A detector's electronics box hangs under a drone on two rails. Its lid is to stay on the rails while the box comes down for service. Datum: middle of the box's rim; y lengthwise, z up.

- Rails: 10 mm tubes along y at x ±30, z 16. Clamps 8 mm thick hold them, centred on y ±72, and the lid must not slide along.
- The hub's underside is at z 27.
- Box: 80 x 210 mm outside, 2 mm walls, 5 mm corners. A socket housing 28 mm wide, from y -105 to -77, stands out to x -68 and needs covering too.
- M3 screws come through the box's long sides at z -6, y -40 and 80.
- Cables drop from two openings in the hub, 26 x 14 mm, at y ±36.

The box weighs about 0.3 kg. Allow for 2 g, plus 15 N from the lead that hangs from it. Dry weather. 20 a year.

The load is small, 0.3 x 9.81 x 2 + 15 = 21 N, so a 2 mm nylon plate carries it, and the work lies in the fixings. Eyes above and lugs below would make this awkward to mill. At 20 a year I print it in PA12.

Four eyes with 10.2 mm bores slide on the rails. They are 8 mm thick and sit just inside the rail clamps with 0.1 mm to spare, so the clamps fix the lid lengthwise without further screws. Their tops reach z 23.5, below the hub. Over 136 mm a print can come out 0.4 mm long, and the play is only 0.2 mm in all. So the eyes' outer faces are to be filed until they pass between the clamps, and the bores reamed to 10.2 mm. A print that comes out 0.4 mm short has 0.3 mm of play at each end, which does no harm.

Four lugs hang inside the box's walls and hold melted-in inserts for the side screws. Their lower outer edges are chamfered by 1 mm, so the box finds its way up over them. A 2 mm deep spigot locates the rim, round the socket housing as well. Two slots match the hub's cable openings.

The part in build123d (millimetres):

```python
"""Box lid. Its four eyes hang on the rails, between the hangers; the box is screwed to its four lugs.

Origin in the middle of the box's rim. RAIL_Z, BOX_TOP and LID_SCREW_Z count from a level 49 mm above it.
"""

from build123d import *

INSERT_D = 4
INSERT_HOLE = 7.5
WAY_Y, WAY_L, WAY_W = 36, 26, 14  # cable ways down to the detector
RAIL_X = 30
RAIL_Z = -33
RAIL_D = 10
HANGER_Y = 72
HANGER_T = 8
HANGER_W = 15
BOX_W = 80
BOX_L = 210
BOX_TOP = -49
BOX_WALL = 2
BOX_CORNER = 5
POD = 28
POD_AT = (-54, -91)
LID_SCREW_Y, LID_SCREW_Z, LID_LUG = (-40, 80), -55, 9  # from the sides: the box comes down, and its lid stays on the rails
LID_LUG_X = BOX_W / 2 - BOX_WALL - 0.1
BELOW = (Align.CENTER, Align.CENTER, Align.MAX)


def box_outline(inset=0.0, pod=True):
    with BuildSketch() as outline:
        RectangleRounded(BOX_W - 2 * inset, BOX_L - 2 * inset, BOX_CORNER - inset)
        if pod:
            with Locations((POD_AT[0] + BOX_CORNER, POD_AT[1])):
                RectangleRounded(POD + 2 * BOX_CORNER - 2 * inset, POD - 2 * inset, BOX_CORNER - inset)
    return outline.sketch


with BuildPart() as lid:
    extrude(box_outline(), BOX_WALL)
    with BuildSketch():  # spigot
        add(box_outline(BOX_WALL + 0.3))
        add(box_outline(2 * BOX_WALL), mode=Mode.SUBTRACT)
    extrude(amount=-2)
    for y in (HANGER_T - HANGER_Y + 0.1, HANGER_Y - HANGER_T - 0.1):
        with BuildSketch(Plane.XZ.offset(y)), Locations((0, RAIL_Z - BOX_TOP)), GridLocations(2 * RAIL_X, 0, 2, 1):
            Circle(HANGER_W / 2)
            Rectangle(HANGER_W, RAIL_Z - BOX_TOP, align=(Align.CENTER, Align.MAX))
            Circle(RAIL_D / 2 + 0.1, mode=Mode.SUBTRACT)
        extrude(amount=HANGER_T / 2, both=True)
    with Locations(*[Plane((side * LID_LUG_X, y, LID_SCREW_Z - BOX_TOP), x_dir=(0, 0, 1), z_dir=(side, 0, 0)) for side in (1, -1) for y in LID_SCREW_Y]):
        Box(2 * (BOX_TOP - LID_SCREW_Z), LID_LUG, LID_LUG, align=BELOW)
        Hole(INSERT_D / 2, INSERT_HOLE)
    chamfer([e for e in lid.edges().group_by(Axis.Z)[0].filter_by(Axis.Y) if abs(e.center().X) > LID_LUG_X - 1], 1)
    with BuildSketch(), GridLocations(0, 2 * WAY_Y, 1, 2):
        SlotOverall(WAY_L, WAY_W)
    extrude(amount=BOX_WALL, mode=Mode.SUBTRACT)

result = lid.part
```
